Design the plate that closes the raised front of a track beam, above a sliding idler wheel. Measure y rearward from the idler's axle in its normal place. The plate lies on two side plates, 140 mm apart over their outsides, from y = -90 to a cross wall ending at y = 664; its underside is 65.5 mm above the axle. The idler, 330 mm across and 26 mm wide, sticks up through it and moves from 35 mm forward to 80 mm back. With the idler 55 mm back, the track's guide horns, up to 40 mm either side of the middle, reach y = -71 at this height. Guide rails 15 mm wide are welded underneath at 57.5 mm either side, and a 10 mm stop screw passes down through each at y = -75. The plate's share of the idler's sideways load is 2.2 kN. Yearly need: 300, for muddy work.

A flat outline with one large opening suits laser-cut S355 plate. I make it 754 x 140 mm and 6 mm thick.

The idler's opening is 36 mm wide, 5 mm clear on each side, with a round end at y = 240. With the idler fully back, its rim reaches y = 231 and still clears the curve by 3 mm. At the nose the opening widens to 100 mm, so the horns pass when the idler is drawn in.

What remains is two tines, each 52 mm wide. They back the guide rails and stiffen the nose sideways. With the idler fully forward, 2.2 kN acts 257 mm from the root of a tine: 0.57 kN m on 2.7 cm³, or about 210 MPa against 355.

The two stop-screw holes are 10.2 mm. They are drilled in line with the rails after welding, because weld shrinkage would shift holes cut beforehand.

The model, in build123d:

```python
"""Hood. x is the brief's y, rearward from the idler's axle; y runs across the beam, and the underside lies on z = 0."""

from build123d import *

IDLER_D = 330
TAKE_UP, LET_IN, RECOIL = 35, 55, 25  # let in, the idler frees enough track to lift the horns over it and over all road wheels
BLOCK_FRONT = -35
YOKE_Y, YOKE_T = IDLER_D / 2 + 5, 25
BEAM_W = 140
SIDE_T = 5
PLATE_T = 6
WALL_T = 10
HEAVY_T = 20
BEAM_IN, BEAM_NOSE, BEAM_END = BEAM_W - 2 * SIDE_T, -90, 1715
GUIDE_W = 15
IDLER_GAP, IDLER_GAP_END, HORN_RELIEF = 36, 240, 80
MUD_HOLE = (70, 95)
MOTOR_PLATE_START = 1625
STOP_D = 10
STOP_HOLE_D = 10.2
STOP_Y = BLOCK_FRONT - TAKE_UP - STOP_D / 2
SPRING = (25, 125, 7.75, 347, 295)
BARREL_Y = YOKE_Y + YOKE_T + LET_IN
NUT_W = 11
SPRING_SEAT_T = 12
SPRING_Y = BARREL_Y + 1 + NUT_W + SPRING_SEAT_T
SEAT_Y = SPRING_Y + SPRING[4]
BULKHEAD_Y = SEAT_Y + SPRING_SEAT_T
VALVE_Y = BULKHEAD_Y + WALL_T + 22
BARREL_L = VALVE_Y + 16 - BARREL_Y
STEP_Y = BARREL_Y + BARREL_L + RECOIL
HOOD_END = STEP_Y + WALL_T
MOTOR_FACE = -80
FLANGE_IN = MOTOR_FACE + HEAVY_T
LET_INTO_BEAM = BEAM_W / 2 + FLANGE_IN  # depth of a notch at the beam's tail, which the hood doesn't reach
GUIDE_OUT = (BEAM_IN - GUIDE_W) / 2
STOP_HOLES = [(STOP_Y, end * GUIDE_OUT) for end in (-1, 1)]
start = BEAM_NOSE
end = HOOD_END
thick = PLATE_T
holes = STOP_HOLES
hole_d = STOP_HOLE_D
windows = ()

with BuildPart() as plate:
    with BuildSketch():
        with Locations(((start + end) / 2, 0)):
            Rectangle(end - start, BEAM_W)
        if start == BEAM_NOSE:
            with Locations((start, 0)):
                SlotOverall(2 * (IDLER_GAP_END - start), IDLER_GAP, mode=Mode.SUBTRACT)
            mouth = BEAM_IN / 2 - GUIDE_W
            Polygon((start, -mouth), (start + HORN_RELIEF, -IDLER_GAP / 2), (start + HORN_RELIEF, IDLER_GAP / 2), (start, mouth), align=None, mode=Mode.SUBTRACT)
        if end == BEAM_END:
            with Locations((MOTOR_PLATE_START, -BEAM_W / 2)):
                Rectangle(end - MOTOR_PLATE_START, LET_INTO_BEAM, align=Align.MIN, mode=Mode.SUBTRACT)
        for y in windows:
            with Locations((y, 0)):
                RectangleRounded(*MUD_HOLE, 20, mode=Mode.SUBTRACT)
        with Locations(*holes):
            Circle(hole_d / 2, mode=Mode.SUBTRACT)
    extrude(amount=thick)

result = plate.part
```
